Design the link between a gearmotor and the toothed disc that drives one track of a small robot. Measure everything from the gearbox face.

The motor shaft is 4 mm in diameter and 12 mm long; a flat over its last 8 mm leaves 3.5 mm. A bush of 7 mm diameter stands 2.5 mm high round it. Two motor screws, 17 mm apart across the axis, have heads of 5.7 mm diameter that reach out to 3.6 mm.

The disc is 1.9 mm thick, with its near face at 18.5 mm. Its central hole is a hexagon, 8 mm across flats. It must sit square without end play and come off with a screwdriver, as must this part from the shaft.

Stall torque is 0.31 N m, in both directions. The track also pulls sideways with up to 20 N, at 28.9 mm. Dusty classrooms; 8,000 a year.

The part is round, small and full of threads, so I turn it from C360 brass, which cuts with short chips and taps cleanly.

The body is 11 mm in diameter because the motor screws leave only 17 - 5.7 = 11.3 mm between their heads. It starts 3.3 mm from the gearbox face, clear of the bush, and is 15.2 mm long to the disc. The reamed 4 mm bore takes 8.7 mm of the shaft.

Two M3 screws enter from opposite sides, 4.4 mm from the end. One presses on the shaft's flat, so torque doesn't depend on friction alone.

At the far end a milled hexagon, 7.8 mm across flats, drives the disc with 0.2 mm of play. Its corners are turned down to 8.8 mm. It is 1.6 mm long, shorter than the disc is thick, so a washer under an M4 end screw clamps the disc against the 11 mm shoulder and takes out the end play.

The part in build123d (millimetres):

```python
"""Coupling.

z = 0 is its end next to the gearbox, 3.3 from the gearbox face; +z points to the disc.
TRACK_Y, DISC_Y and COUPLING_Y count from the robot's middle, where the gearbox face lies at 64.1.
"""

from build123d import *

UP = (Align.CENTER, Align.CENTER, Align.MIN)
SHEET = 1.9  # the stock gauge nearest to 2
EDGE_BREAK = 0.3
TRACK_Y = 93
WHEEL_GAP = 17
DISC_Y = (TRACK_Y - WHEEL_GAP / 2 - SHEET, TRACK_Y + WHEEL_GAP / 2)  # near faces of the driven disc and of a second one farther out
DRIVE_HEX, DRIVE_PLAY = 8, 0.2
SHAFT_D = 4
COUPLING_D, COUPLING_Y = 11, 67.4
COUPLING_L = DISC_Y[0] - COUPLING_Y
COUPLING_SPIGOT_D = 8.8
COUPLING_SPIGOT_L = 1.6
COUPLING_SCREW_AT = 4.4
COUPLING_CHAMFER = 0.5

with BuildPart() as coupling:
    Cylinder(COUPLING_D / 2, COUPLING_L, align=UP)
    chamfer(coupling.edges().sort_by(Axis.Z)[0], COUPLING_CHAMFER)
    with BuildSketch(Plane.XY.offset(COUPLING_L)):  # drives the disc; its corners are turned off
        RegularPolygon((DRIVE_HEX - DRIVE_PLAY) / 2, 6, major_radius=False, rotation=30)
        Circle(COUPLING_SPIGOT_D / 2, mode=Mode.INTERSECT)
    extrude(amount=COUPLING_SPIGOT_L)
    Hole(SHAFT_D / 2)  # reamed for the shaft, and M4 beyond it for the end screw
    chamfer(coupling.edges().filter_by(GeomType.CIRCLE).group_by(Axis.Z)[0].sort_by(SortBy.RADIUS)[0], EDGE_BREAK)
    with Locations(Location((0, 0, COUPLING_SCREW_AT), (0, 90, 0))):  # M3 from both sides
        Cylinder(1.5, COUPLING_D, mode=Mode.SUBTRACT)

result = coupling.part
```
